A sealed dry cabinet has two identical side walls. Each closes the chamber, carries half the shelf load and forms the upright edge that the doors seal against. Measure from the front sealing plane and the outer face.

- The wall is 1,700 mm high between base and roof, and 665 mm deep.
- The chamber face lies 22 mm in from the outer face.
- Magnetic door seals touch a strip 9.4 mm wide, centred 12 mm in from the outer face. It must be flat and attract magnets. At the top and bottom of each of the three doors, the seals cross from this strip to a cross member.
- On the left-hand wall, latch cams pull forward on this edge, 12 mm behind the sealing plane, with about 55 N each.
- Cross members meet the chamber face over the first 12 mm of depth, and the back panel over the last 25 mm.
- The floor meets the chamber face over the lowest 58.8 mm, from 12 to 640 mm back. The roof rests on the wall's top edge.
- Two shelf uprights, centred 112.5 and 552.5 mm back, bring 1,225 N together.
- Indoor use, 15 to 35 °C. 1,000 a year.

The wall has to be airtight, flat at the front and magnetic, so I make it from one sheet of 1.2 mm DC01, laser cut, folded, and powder coated after welding. One piece leaves no seam along the sealing edge.

All four edges fold in 22 mm, which brings them to the chamber face. Their 12 mm return lips give the cross members, the floor and the back panel a surface to weld to. The front lip ends 12 mm behind the sealing plane, and its edge is what the latch cams pull on.

The long bends have a 2.4 mm inside radius, 3.6 mm outside. That leaves the front edge flat from 3.6 to 18.4 mm, and the seal needs 7.3 to 16.7 mm. Where the seal crosses to a cross member, the two rounded bends leave a groove 6 mm wide. These six joints on each wall are filled by TIG welding and ground flush before coating, or the doors would leak there. The top and bottom lips stop 32 mm short of each corner to let the punch in, and the corners are relieved. The reliefs leave a hole of about 4 mm at each corner, so these are filled with sealant after coating, as are the seams. The uprights are spot welded to the plain inner skin.

The part in build123d (millimetres):

```python
"""Side wall, lying on its outer face (z = 0) with the chamber side up.

x runs along the depth and y along the height, both from the middle of the wall.
The front sealing plane is at x = -332.5 on the left-hand wall and at x = 332.5 on the right-hand one.
"""

from build123d import *

WIDTH, DEPTH, HEIGHT = 600, 690, 1830
INNER_W = 556
SKIN = 1.2
LONG_BEND = 2  # inside radius of all bends in this part, in thicknesses
BASE_Z = 110
CAP_H = 20
TRIM = 25
LIP = 12
JAMB = (WIDTH - INNER_W) / 2
WALL_H = HEIGHT - CAP_H - BASE_Z


def folded(t, *points, bend=1):
    """Section of sheet that lies to the left of a line; bend is the inside radius in thicknesses."""
    line = [Vector(point) for point in points]
    lefts = [Vector(0, 0, 1).cross(b - a).normalized() for a, b in zip(line, line[1:])]
    other = [p + (m + n) * t / (1 + m.dot(n)) for p, m, n in zip(line, lefts[:1] + lefts, lefts + lefts[-1:])]
    with BuildSketch() as section:
        Polygon(line + other[::-1], align=None)
        for p, q, m, n in zip(line[1:], other[1:], lefts, lefts[1:]):
            for corner, radius in zip((q, p) if m.cross(n).Z > 0 else (p, q), (bend * t, bend * t + t)):
                fillet(section.vertices().sort_by_distance(corner)[0], radius)
    return section.sketch


def bar(section, length, plane=Plane.YZ):
    with BuildPart() as part:
        with BuildSketch(plane):
            add(section)
        extrude(amount=length / 2, both=True)
    return part.part


def channel(w, depth, t, lip=0, bend=1):
    """U section; its lips turn in, or out if negative."""
    half = [(w / 2, 0), (w / 2, depth - t * (lip < 0))]
    half += [(w / 2 - lip, half[1][1])] if lip else []
    return folded(t, *[(-x, y) for x, y in reversed(half)], *half, bend=bend)


w = DEPTH - TRIM
h = WALL_H
depth = JAMB
t = SKIN
side_lip = LIP
end_lip = LIP
bend = LONG_BEND

relief = (2 * bend + 3) * t
lip_length = w - 2 * (depth + 10)  # end lips stop short of the corners to let the punch in

def walls(span, length, lip):
    with BuildPart() as pair:
        add(bar(channel(span, depth, t, lip, bend), length - 2 * t - 0.4))
        with GridLocations(length, 0, 2, 1):
            Box(relief, span, relief, mode=Mode.SUBTRACT)
    return pair.part

with BuildPart() as part:
    add(walls(h, w, min(end_lip, 0)))
    if end_lip > 0:
        with Locations((0, 0, depth)):
            Box(lip_length + 3 * t, h, relief, mode=Mode.SUBTRACT)
        add(bar(channel(h, depth, t, end_lip, bend), lip_length))
    add(walls(w, h, side_lip), rotation=(0, 0, 90))

result = part.part
```
